A flexible seal must close the gap between the hull's floor and the cutting deck, which rises and falls 60 mm beneath it. It meets wet grass, grit and hose water. Yearly need: 60,000.

Heights count down from the floor's underside. All outlines are racetracks round two centres 180.2 apart, given by their end radius; u runs through the centres, v across.
- **Carrier inside:** radius 36 at its rim, narrowing by 1° a side to 34.3 at its floor.
- **Deck:** a metal plate at 79, or 19 when raised. The carrier's floor lies 2 above it. Motors and posts fill radius 27; a ridge 0.5 high on the plate runs at 31 to 32.6.
- **Floor:** flat outside radius 38. A clamping ring covers 50 to 63.5 and stands 2 off on ten 7 mm spacers, at u 0 and ±75 with v ±57, and at u ±130.4 with v ±40.3.
- **Outside:** rod wells come in to v ±66.

The seal must shrink from 79 to 19 mm without rubbing on the carrier. Four folds do it, moulded between end radii of 40.5 and 48.5. With the deck low, at least 2.8 mm stays free round the carrier, and the folds lie within the clamping ring. With it raised, the flanks, 11.7 long, lie almost flat, and the folds grow about 3.5 wider. If all of that goes inward, about 0.5 mm still stays free, since the carrier's radius is below 34.7 there. If it goes outward, the crests reach 52, under the ring's inner edge; whether they chafe there has to be tested.

The flanks are about 1.2 mm thick measured square to the rubber, so eight of them stack to about 10 mm. Whether the short straight necks at the ends fold away neatly has to be tested.

Both lips are 2 mm thick, the height that the spacers and the carrier leave. The plate's ridge bites into the lower one. The upper lip has a bead, 1.4 wide and 0.6 high, just inside the screw holes. The ring squeezes it flat, so water that creeps in at the lip's edge or past a screw is stopped before it reaches the hull's opening.

EPDM resists weather and stays flexible in the cold. The part is pressed round a core, and is soft enough to be stripped off over its folds.

The model, in build123d:

```python
"""Bellows. z runs upward, with the floor's underside at z = 135; x is the brief's u, and y its v."""

import math
from build123d import *

FLOOR_Z = 135
DISC_DX = 77.5
DISC_DY = 46
DISC_U = math.hypot(DISC_DX, DISC_DY)
CUTTER_FACE = 56
CARRIER_Z = CUTTER_FACE + 2
RING_R, RING_SCREW_R = 50, 57


def lean(degrees):
    return math.tan(math.radians(degrees))


def polar(r, degrees):
    return r * math.cos(math.radians(degrees)), r * math.sin(math.radians(degrees))


def pairs(points):
    """The points on the left side and their twins on the right; a half outline becomes a whole one."""
    return [*points, *[(-p[0], *p[1:]) for p in points[::-1]]]


def oblong(w, l, r=0, x=0, y=0):
    return [(x + a * w / 2, y + b * l / 2, r) for a, b in ((1, -1), (1, 1), (-1, 1), (-1, -1))]


def outline(corners, z, grow=0):
    """A closed outline at height z through corners (x, y, radius), counter-clockwise, moved outward by grow."""
    points, turns = [Vector(c[0], c[1], z) for c in corners], []
    for k, p in enumerate(points):
        a, b = (p - points[k - 1]).normalized(), (points[(k + 1) % len(points)] - p).normalized()
        p += Vector(a.Y + b.Y, -a.X - b.X, 0) * (grow / (1 + a.dot(b)))
        r = corners[k][2] if len(corners[k]) > 2 else 0
        if r:
            r, half = max(r + math.copysign(1, a.cross(b).Z) * grow, 0.2), math.acos(a.dot(b)) / 2
            turns.append((p - a * r * math.tan(half), p + (b - a).normalized() * (r / math.cos(half) - r), p + b * r * math.tan(half)))
        else:
            turns.append((p,))
    edges = []
    for turn, following in zip(turns, turns[1:] + turns[:1]):
        edges += [Edge.make_three_point_arc(*turn)] if len(turn) > 1 else []
        edges += [Edge.make_line(turn[-1], following[0])] if (turn[-1] - following[0]).length > 1e-5 else []
    return Wire(edges)


def prism(corners, z0, z1, draft=0, grow=0):
    """The outline at z0, carried to z1; it narrows on the way by the draft."""
    if not draft:
        return Solid.extrude(Face(outline(corners, z0, grow)), (0, 0, z1 - z0))
    return Solid.make_loft([outline(corners, z0, grow), outline(corners, z1, grow - abs(z1 - z0) * lean(draft))], ruled=True)


def peg(at, d, z0, z1, draft=0):
    """A round of diameter d at z0, carried to z1; it narrows on the way by the draft."""
    plane, h = Plane((at[0], at[1], z0), x_dir=(1, 0, 0), z_dir=(0, 0, z1 - z0)), abs(z1 - z0)
    return Solid.make_cone(d / 2, d / 2 - h * lean(draft), h, plane) if draft else Solid.make_cylinder(d / 2, h, plane)


def frame(corners, z0, z1, inner, outer, draft=0):
    """A wall along an outline, between two distances from it."""
    return prism(corners, z0, z1, draft, outer).cut(prism(corners, z0, z1, -draft, inner))


def track(r):
    """The racetrack round both cutting motors."""
    return oblong(2 * (DISC_U + r), 2 * r, r)


RING_SCREWS = [(u, v * RING_SCREW_R) for u in (-75, 0, 75) for v in (-1, 1)] + pairs([(DISC_U + x, y) for x, y in (polar(RING_SCREW_R, a) for a in (-45, 45))])
LIP_T, FOLDS = 2, 4
BEAD_R, BEAD_W, BEAD_H = RING_R + 1.6, 1.4, 0.6  # the upper lip seals by this bead, which the ring squeezes flat inside its screws


def bellows_body(depth):
    """Its folds as a solid."""
    z0, z1 = CARRIER_Z - 1, FLOOR_Z - 1
    rows = [(RING_R - (1.5 if k % 2 else 9.5), z0 + 3 + (z1 - z0 - 9) * k / (2 * FOLDS)) for k in range(2 * FOLDS + 1)]
    return Solid.make_loft([outline(track(r - depth), z) for r, z in [(rows[0][0], z0 + bool(depth)), *rows, (rows[-1][0], z1 + 2 * bool(depth))]], ruled=True)


with BuildPart() as p:
    add([bellows_body(0), prism(track(RING_R - 9.5), CUTTER_FACE, CARRIER_Z - 1), prism(track(RING_SCREW_R + 6.5), FLOOR_Z - LIP_T, FLOOR_Z)])
    add(frame(track(BEAD_R), FLOOR_Z, FLOOR_Z + BEAD_H, -BEAD_W / 2, BEAD_W / 2, 30))
    add([bellows_body(1.7), prism(track(28), CARRIER_Z - 3, CARRIER_Z + 1), *[peg(at, 7.4, FLOOR_Z - 3, FLOOR_Z) for at in RING_SCREWS]], mode=Mode.SUBTRACT)

result = p.part
```
